This plate is the foot of a desktop pan and tilt turret and carries everything above it. Datum: the vertical pan axis, with x and y along the sides of the post pattern.

- Four M3 posts on an 80 mm square carry the upper deck; four more on a 64.8 mm square carry a circuit board.
- It rests on stick-on rubber pads, 10 mm across (8.4 at the tip) and 4 mm high, placed where the designer likes.
- Turret and payload weigh 1.75 kg together. Standing loose, they must not tip under 1.4 N m from any side.
- Some users screw the turret to the bench with 3.5 mm screws, from above, through spacers of their own under the plate, as high as the pads.
- Two leads leave the board, toward 45 and 135 degrees from x, and need strain relief by cable ties.
- It must stay within a 260 mm circle, and light.
- Dry indoor use; 300 a year, without moulds.

To resist 1.4 N m, 1.75 kg needs its tipping edge at least 1.4 / 17.2 = 82 mm from the axis. A full disc would do that but carry a lot of idle sheet, so I make a cross: a 90 mm middle square with 31 mm arms on its diagonals. The deck posts then stand at the roots of the arms.

Each arm ends in an octagon 47 mm across flats, centred 94 mm out. It has room for two pads side by side at the rim, 27 mm apart, which puts the edge at 89 mm and the righting moment at 1.5 N m. The span is 235 mm.

The material is 4.5 mm ABS sheet, laser cut in one pass with all its holes. Each foot has a 4 mm hole for the bench screw. The arms at 45 and 135 degrees each have a pair of 10 by 3.2 mm slots, so a tie can loop round the 7.8 mm web between them.

The part in FreeCAD (millimetres):

```python
"""Base plate. The middle square lies along x and y, the arms on its diagonals."""

import math

import FreeCAD as App
import Part
from FreeCAD import Vector

M3_CLEAR = 3.4
PLATE_T = 4.5
MIDDLE = 90  # the square in the middle of base and deck
ARM_W = 31
SKEW = 45  # the arms against the sides of the middle square
FOOT_R, FOOT_AF, FOOT_HOLE = 94, 47, 4
TIE_R, TIE_PITCH, TIE_L, TIE_W = 76, 11, 10, 3.2
TIE_CORNER = 0.8
POST_PITCH = 80
BOARD_PITCH = 64.8

ORIGIN = Vector(0, 0, 0)
Z = Vector(0, 0, 1)


def square_points(pitch):
    return [Vector(x * pitch / 2, y * pitch / 2, 0) for x, y in ((1, 1), (-1, 1), (-1, -1), (1, -1))]


def polar(radius, angle):
    a = math.radians(angle)
    return Vector(radius * math.cos(a), radius * math.sin(a), 0)


foot_points = [polar(FOOT_R, SKEW + 90 * i) for i in range(4)]

middle = Part.makeBox(MIDDLE, MIDDLE, PLATE_T, Vector(-MIDDLE / 2, -MIDDLE / 2, 0))
arm = Part.makeBox(2 * FOOT_R, ARM_W, PLATE_T, Vector(-FOOT_R, -ARM_W / 2, 0))
arms = [arm.rotated(ORIGIN, Z, turn) for turn in (SKEW, -SKEW)]

corner_r = FOOT_AF / 2 / math.cos(math.radians(22.5))
corners = [polar(corner_r, 22.5 + 45 * i) for i in range(8)]
octagon = Part.Face(Part.makePolygon(corners + corners[:1]))
foot = octagon.extrude(Vector(0, 0, PLATE_T))
feet = [foot.translated(p) for p in foot_points]

base = middle.multiFuse(arms + feet).removeSplitter()

# Slots for the ties that relieve the board's two leads, in the arms at 45 and 135 degrees
slot = Part.makeBox(TIE_L, TIE_W, PLATE_T, Vector(-TIE_L / 2, -TIE_W / 2, 0))
slot = slot.makeFillet(TIE_CORNER, [e for e in slot.Edges if e.BoundBox.ZLength > PLATE_T / 2])
cuts = []
for turn in (SKEW, SKEW + 90):
    for y in (-TIE_PITCH / 2, TIE_PITCH / 2):
        cuts.append(slot.translated(Vector(TIE_R, y, 0)).rotated(ORIGIN, Z, turn))

for p in foot_points:
    cuts.append(Part.makeCylinder(FOOT_HOLE / 2, PLATE_T, p))
for p in square_points(POST_PITCH) + square_points(BOARD_PITCH):
    cuts.append(Part.makeCylinder(M3_CLEAR / 2, PLATE_T, p))

result = base.cut(cuts)
Part.show(result)
```
